Background: a robot's wrist shaft turns in two small ball bearings. This piece keeps the front one in its housing.

- The bearing is 12 × 24 × 6 mm, its front face level with the housing's. The inner ring is 15.8 mm across and must turn freely.
- Datum: the housing's front face and the shaft's axis.
- Three M3 threads, 8 mm deep, lie on a 32 mm circle, 120° apart.
- The gripper turns with the shaft. Its square rear face sweeps past 6 mm in front of the datum.
- When the arm stops hard, the gripper and its load pull the bearing forward with about 320 N.
- Indoors, some oil mist; 300 a year.

Only 6 mm separates housing and gripper, so the cover is 4 mm thick with countersunk screws. That leaves 2 mm for the turning face.

The 20 mm bore decides what touches what. It clears the 15.8 mm inner ring by 2.1 mm all round and, after its 0.4 mm chamfer, overlaps the 24 mm outer ring by 1.6 mm, so the pull reaches the cover through the ring that stands still.

Each screw carries about 107 N of the 320 N, little for an M3. The countersinks are 6.7 mm wide and 1.65 mm deep, so 2.35 mm of metal stays under each head. An outside diameter of 41 mm leaves about 0.7 mm of flat face beyond them.

It is turned from 6061 bar, then drilled and countersunk. Aluminium is strong enough here and keeps weight off the end of the arm.

The model, in build123d:

```python
"""Wrist cover."""

import math
from build123d import *

WRIST_R = 20
WRIST_COVER_T = 4
WRIST_COVER_PCD = 32
CLEAR = {3: 3.4, 4: 4.5, 5: 5.5, 6: 6.6, 8: 9, 10: 11}
X = Vector(1, 0, 0)
Y = Vector(0, 1, 0)
Z = Vector(0, 0, 1)
UP, CUT = (Align.CENTER, Align.CENTER, Align.MIN), Mode.SUBTRACT


def at(x=0, y=0, z=0, way=Z, x_dir=None):
    """A place whose z axis points along way."""
    return Plane((x, y, z), x_dir=x_dir or (Y if abs(way.X) > 0.9 else X), z_dir=way).location


def polar(r, angle):
    return r * math.cos(math.radians(angle)), r * math.sin(math.radians(angle))


def boss(d, length, way, *points, mode=Mode.ADD):
    with Locations(*[at(*p, way=way) for p in points]):
        Cylinder(d / 2, length, align=UP, mode=mode)


def drill(d, depth, way, *points):
    boss(d, depth, way, *points, mode=CUT)


def sink(d, outer, way, *points):
    with Locations(*[at(*p, way=way) for p in points]):
        Cone(outer / 2, d / 2, (outer - d) / 2, align=UP, mode=CUT)


def outline(*points, plane=Plane.XY):
    """A face through corners (u, v) or rounded corners (u, v, radius)."""
    if sum(p[0] * q[1] - p[1] * q[0] for p, q in zip(points, points[1:] + points[:1])) < 0:
        points = points[::-1]
    with BuildSketch(plane) as face:
        Polygon(*[p[:2] for p in points], align=None)
        for u, v, radius in (p for p in points if len(p) == 3):
            fillet(face.vertices().sort_by_distance((u, v, 0))[0], radius)
    return face.sketch


def half_section(*points):
    """The (radius, z) outline of a turned piece."""
    return outline(*points, plane=Plane.XZ)


def sleeve(d, bore, length, edge=0.4):
    r, b = d / 2, bore / 2
    with BuildPart() as ring:
        revolve(half_section((b + edge, 0), (r - edge, 0), (r, edge), (r, length - edge), (r - edge, length), (b + edge, length), (b, length - edge), (b, edge)), Axis.Z)
    return ring.part


WRIST_COVER_SCREWS = [polar(WRIST_COVER_PCD / 2, 30 + 120 * k) for k in range(3)]

with BuildPart() as cover:
    add(sleeve(2 * WRIST_R + 1, 20, WRIST_COVER_T))
    drill(CLEAR[3], WRIST_COVER_T, Z, *WRIST_COVER_SCREWS)
    sink(CLEAR[3], 6.7, -Z, *[(*p, WRIST_COVER_T) for p in WRIST_COVER_SCREWS])

result = cover.part
```
